This beam is the backbone of an upright weld bar. One design must serve two bars, 50 pieces a year. Heights are from its lower end. Side plates, 70 mm apart inside, run along it, and the arm holds them at about 85 and 1,350 mm. M5 screws join each plate to the beam in pairs, 37 and 50 mm behind its front face, at seven heights from 215 to 1,235 mm. Four more on each side, 12 mm behind the front face at 67, 447, 887 and 1,267 mm, hold a film deflector over the plate. In front it carries either a fixed jaw, on M6 screws at 60, 460, 860 and 1,260 mm, or a sprung jaw on six 8 mm pins from 90 to 1,340 mm at 250 mm pitch. That jaw warms by 30 K and must grow freely from its middle. Eight more 8 mm pins, 24 mm either side of centre at 232, 522, 812 and 1,102 mm, guide film clamps. Two air cylinders behind, at 320 and 1,000 mm, push 10 mm rods forward through it. An M5 screw behind, at 1,375 mm, holds the bar's earth wire. Welding spreads 1.7 kN along the front.

The beam must be stiff, light and open to pins through both walls. I saw 80 x 70 x 6 mm box profile in 6063-T6 to 1,397 mm. Over the 1,265 mm between supports, 1.7 kN bends it by about 0.4 mm, with I = 1.47 million mm⁴.

Pins slide in 8.3 mm holes through front and rear walls, which keeps them square over 80 mm. The aluminium jaw grows 23 x 10⁻⁶ x 30 x 1,250 = 0.9 mm between its end pins. So only its two middle pins have round holes; the outer four run in milled slots 10.3 mm high.

For the fixed jaw there are 6.6 mm holes in front and 13 mm holes behind, through which screw and key pass. The rods have 11 mm holes in front, with tapped M4 holes behind for their cylinders. M5 threads in the sides take the side plates and film deflectors. Drilling every pattern in each piece lets one part serve both bars. It is anodised, but for a spot 12 mm across round the earth screw's thread, which is masked and stays bare: the oxide insulates, and would leave the bar without its earth.

The part in CadQuery (millimetres):

```python
"""Bar carrier."""

import cadquery as cq

BAND_X = 820
BAND = (3, 10)
JAW = (62, 30)
JAW_SCREWS = (715, 1115, 1515, 1915)
JAW_X = BAND_X + BAND[0]
CARRIER, CARRIER_X, CARRIER_Z = (80, 70, 6), JAW_X + JAW[0], (655, 2052)
CLAMP_Y = 24
CLAMP_Z = 1322
CLAMP_PINS = [CLAMP_Z + 290 * (k - 1.5) for k in range(4)]
PIN_D = 8
PIN_PLAY = 0.3
JAW_PINS = [1370 + 250 * (k - 2.5) for k in range(6)]
SLOTTED_PINS, JAW_GROWTH = JAW_PINS[:2] + JAW_PINS[-2:], 1  # the outer pins run in slots, so that the warm jaw can grow from its middle
SIDE_SCREW_X = 935
DEFLECTOR_X = 897
DEFLECTOR_SCREWS = (-600, -220, 220, 600)
BAR_EARTH_Z = 2030
SIDE_SCREWS = [870 + 170 * k for k in range(7)]
SIDE_PAIR = (-13, 0)
KNIFE_RODS = (975, 1655)
COMPACT_BOLTS = 26
CLEARANCE = {3: 3.4, 4: 4.5, 5: 5.5, 6: 6.6, 8: 9, 10: 11, 12: 13.5, 14: 15.5, 16: 17.5, 20: 22}


def both(half):
    return -half, half


COMPACT_SCREWS = [(k * COMPACT_BOLTS / 2, k * COMPACT_BOLTS / 2) for k in (-1, 1)]

(w, h, wall), low = CARRIER, CARRIER_Z[0]
inner = cq.Workplane("YZ")
outer = cq.Workplane("YZ", origin=(w, 0, 0))
side = cq.Workplane("XZ")

carrier = (
    cq.Workplane("XY", origin=(w / 2, 0, 0))
    .rect(w, h)
    .rect(w - 2 * wall, h - 2 * wall)
    .extrude(CARRIER_Z[1] - low)
    .copyWorkplane(inner)
    .pushPoints([(y, z - low) for y in both(CLAMP_Y) for z in CLAMP_PINS] + [(0, z - low) for z in JAW_PINS if z not in SLOTTED_PINS])
    .circle((PIN_D + PIN_PLAY) / 2)
    .cutBlind(w)
    .copyWorkplane(inner)
    .pushPoints([(0, z - low) for z in SLOTTED_PINS])
    .slot2D(2 * JAW_GROWTH + PIN_D + PIN_PLAY, PIN_D + PIN_PLAY, 90)
    .cutBlind(w)
    .copyWorkplane(inner)
    .pushPoints([(0, z - low) for z in JAW_SCREWS])
    .circle(CLEARANCE[6] / 2)
    .cutBlind(10)
    .copyWorkplane(inner)
    .pushPoints([(0, z - low) for z in KNIFE_RODS])
    .circle(CLEARANCE[10] / 2)
    .cutBlind(10)
    .copyWorkplane(outer)
    .pushPoints([(0, z - low) for z in (*JAW_SCREWS, *KNIFE_RODS)])
    .circle(13 / 2)
    .cutBlind(-10)
    .copyWorkplane(outer)
    .pushPoints([(y, at + z - low) for at in KNIFE_RODS for y, z in COMPACT_SCREWS])
    .circle(4 / 2)
    .cutBlind(-10)
    .copyWorkplane(side)
    .pushPoints(
        [(SIDE_SCREW_X + x - CARRIER_X, z - low) for x in SIDE_PAIR for z in SIDE_SCREWS]
        + [(DEFLECTOR_X - CARRIER_X, CLAMP_Z + z - low) for z in DEFLECTOR_SCREWS]
    )
    .circle(5 / 2)
    .extrude(h, combine="cut", both=True)
    .copyWorkplane(outer)
    .pushPoints([(0, BAR_EARTH_Z - low)])
    .circle(5 / 2)
    .cutBlind(-10)
)

result = carrier
```
